- A loose hand lever for tightening a small chuck; the user works with a pair.
- It sticks in radial holes in the chuck's rims: 5.5 mm across, 8 mm deep, with a countersink of 6.3 mm.
- It must go in and out by hand, in welding gloves.
- A hand pulls with up to 150 N near the outer end.
- Dropped often; spatter and dust.
- Two with each chuck, 6,000 a year.

The hole limits the tip, and the tip limits everything else. At 5.3 mm it slides in with 0.2 mm of play, and its section modulus is only 14.6 mm³. With the hand 55 mm beyond the root, 150 N gives 150 x 55 / 14.6, some 560 MPa. Mild steel would bend, so the lever is 42CrMo4, hardened and tempered to 42 HRC.

The tip is 7 mm long, 1 mm short of the hole's depth, so the lever bears at its shoulder and not on the drill's point. A small cone leads from the tip into the 8 mm neck, which widens to a grip of 11 mm, thick enough for a glove.

The whole lever is 77 mm long and reaches 70 mm out. The grip is diamond-knurled, with a groove 2 mm wide at 47 mm that divides it in two.

It is turned from 11 mm bar: the grip's outer end close to the collet, the tip held on a centre, so that the slim end doesn't deflect. A black finish follows hardening.

CAD program (OpenSCAD, mm):

```openscad
// Lever. Both grips are diamond-knurled. Hardened, since 150 N of hand puts 560 MPa into the root of the tip.

$fn = 96;
eps = 0.01;

LEVER_HOLE = 5.5;
LEVER_D = 11;
LEVER_L = 77;
LEVER_TIP = 7;
LEVER_NECK_D = 8;
LEVER_GRIP = 19;
LEVER_GROOVE = 47;
LEVER_GROOVE_W = 2;
LEVER_GROOVE_D = 9.6;

// The half section of a turned piece, from [diameter, height] corners.
module half_section(outline) {
    polygon([for (p = outline) [p[0] / 2, p[1]]]);
}

CENTRE_D = 2.5;  // centre holes of 60 degrees
CENTRE_L = CENTRE_D * cos(30);
LEVER_TIP_D = LEVER_HOLE - 0.2;
LEVER_OUTSIDE = [
    [LEVER_TIP_D - 1, 0],
    [LEVER_TIP_D, 0.5],
    [LEVER_TIP_D, LEVER_TIP],
    [LEVER_TIP_D + 1, LEVER_TIP + 0.5],
    [LEVER_NECK_D, LEVER_TIP + 0.5],
    [LEVER_D, LEVER_GRIP],
    [LEVER_D, LEVER_L - 0.8],
    [LEVER_D - 1.6, LEVER_L]
];

low = LEVER_GROOVE - LEVER_GROOVE_W / 2;
high = LEVER_GROOVE + LEVER_GROOVE_W / 2;

module lever() {
    rotate_extrude()
        difference() {
            half_section(concat([[0, CENTRE_L], [CENTRE_D, 0]], LEVER_OUTSIDE, [[0, LEVER_L]]));
            half_section([
                [LEVER_GROOVE_D, low],
                [LEVER_D + 2 * eps, low],
                [LEVER_D + 2 * eps, high],
                [LEVER_GROOVE_D, high]
            ]);
        }
}

lever();
```
